Design the lower bearing point for a swinging service panel on a cleanroom pass box; with one at the front and one at the rear, that's 600 a year. The panel weighs about 3 kg and turns by hand on an upright 4 mm pivot, 6 mm behind the cabinet's face and 10.5 from the jamb beside it, with a 0.8 washer under its lower edge, and only 4 mm separate that edge from the top of the door below. The jamb is 1.2 thick and has a slot of 16.15 x 2.15, centred 16 behind the face, a foam gasket begins 29 behind the face, and nothing should show in front of the cabinet, which is wiped with alcohol or peroxide.

With the washer in place, 3.2 mm of the gap is left. A flat plate of 2 mm stainless 304 fits and stays 1.2 clear of the door; it is cut by laser and needs no fold.

A tenon 16 wide and 5 long goes through the jamb's slot. It sets the lug's height and depth, and its end stands 3.8 out behind the jamb, where it is welded out of sight.

The plate runs from 1 behind the cabinet's face, so that nothing stands out in front and only its edge can be seen in the gap, to 28 behind it, 1 short of the gasket. The hole is 4.3 for the 4 mm pivot, and 8 mm of plate lie beyond its centre.

The panel's weight bends the lug at the jamb: 30 N x 10.5 = 315 N mm. Taken by the tenon alone, 16 x 2² / 6 = 10.7 mm³, that is 29 MPa.

CAD program (OpenSCAD, mm):

```openscad
// Pivot lug. The origin is on the pivot's axis, 6 behind the cabinet's face; x points away from the jamb, y out of the face, and z down from the plate's upper side.

$fn = 96;

WIDTH = 690;
PLATE = 2;
POST_W = 96;
BAY_W = WIDTH - 2 * POST_W;
REBATE = 35;  // from the face back to the door's seat
PANEL_W = BAY_W - 3;
PIVOT_IN = 9;
PIVOT_DEPTH = 6;
PIVOT_HOLE = 4.3;
PIVOT_X = PIVOT_IN - PANEL_W / 2;
// the lower pivot's lug is tenoned through the jamb
PIVOT_TAB_W = 16;
PIVOT_TAB_L = 5;
PIVOT_TAB_DEPTH = 16;
FOAM_T = 6;

eps = 0.01;

// In the gap over the door, welded behind the jamb, it carries a panel's weight
jamb = -BAY_W / 2 - PIVOT_X;
front = PIVOT_DEPTH - 1;
back = PIVOT_DEPTH + FOAM_T + 1 - REBATE;
end = 8;
end_r = 3;
tab_r = 1;

// Plate with its two corners away from the jamb rounded
module outline() {
    hull() {
        translate([jamb, back])
            square([end - end_r - jamb, front - back]);
        for (y = [back + end_r, front - end_r])
            translate([end - end_r, y])
                circle(r = end_r);
    }
}

module tab() {
    translate([jamb, PIVOT_DEPTH - PIVOT_TAB_DEPTH])
        offset(r = tab_r)
            square([2 * (PIVOT_TAB_L - tab_r), PIVOT_TAB_W - 2 * tab_r], center = true);
}

difference() {
    linear_extrude(height = PLATE)
        union() {
            outline();
            tab();
        }
    translate([0, 0, -eps])
        cylinder(d = PIVOT_HOLE, h = PLATE + 2 * eps);
}
```
